- Two of these cushion the end stop of a robot's waist, one for each direction; 600 a year.
- Each sits in a greased ring gutter. Radii are 127.5 to 178 mm at the floor, widening slightly upward, with 3 mm corner radii. A plate closes the gutter 40 mm above the floor.
- One end rests on a fixed wall. The other meets a sliding steel block of radii 131 to 174 mm, 38.5 mm high. Wall and block are 90° apart about the waist axis.
- Energy to absorb: 575 J in one blow.
- The block may travel at most 80 mm, and the force should stay under 20 kN.
- The buffer must recover by itself and survive grease.

A long, soft block keeps the force down, so the buffer uses the whole 90°: 240 mm along its middle. I chose polyurethane of 95 Shore A, with an assumed modulus of 45 MPa that still needs testing.

The section is 43 × 34 mm, or 1,462 mm². That gives 45 × 1,462 / 240 = 274 N/mm, so 575 J presses it by 65 mm, at 18 kN. Both limits are kept.

Rubber keeps its volume. Shortened by 27%, the section swells to about 2,000 mm², and the closed gutter offers a little more. This is why the buffer is 6 mm lower than the gutter and stands at least 3.5 mm off its walls.

Its radii match the block's, so the whole end is pushed. It is a plain arc with 2 mm corners, milled from sheet; that needs no mould.

The model, in build123d:

```python
"""Waist buffer."""

from build123d import *

HERE = Location()
WAIST_STOP_R = (131, 174)
WAIST_BUFFER_ARC = 90
WAIST_BUFFER_H = 34


def sector(inner, outer, start, end, r=0, at=HERE):
    """A part of a ring between two angles, its corners rounded."""
    with BuildSketch(Plane(at)) as sketch:
        with BuildLine():
            arcs = [CenterArc((0, 0), radius, start, end - start) for radius in (outer, inner)]
            ends = [Line(*(arc @ k for arc in arcs)) for k in (0, 1)]
        make_face()
        if r:
            fillet([sketch.vertices().sort_by_distance(line @ k)[0] for line in ends for k in (0, 1)], r)
    return sketch.sketch


def centred_sector(radii, arc, r, at=HERE):
    return sector(*radii, -arc / 2, arc / 2, r, at)


def waist_buffer_plan():
    return centred_sector(WAIST_STOP_R, WAIST_BUFFER_ARC, 2)


with BuildPart() as buffer:
    extrude(waist_buffer_plan(), WAIST_BUFFER_H)

result = buffer.part
```
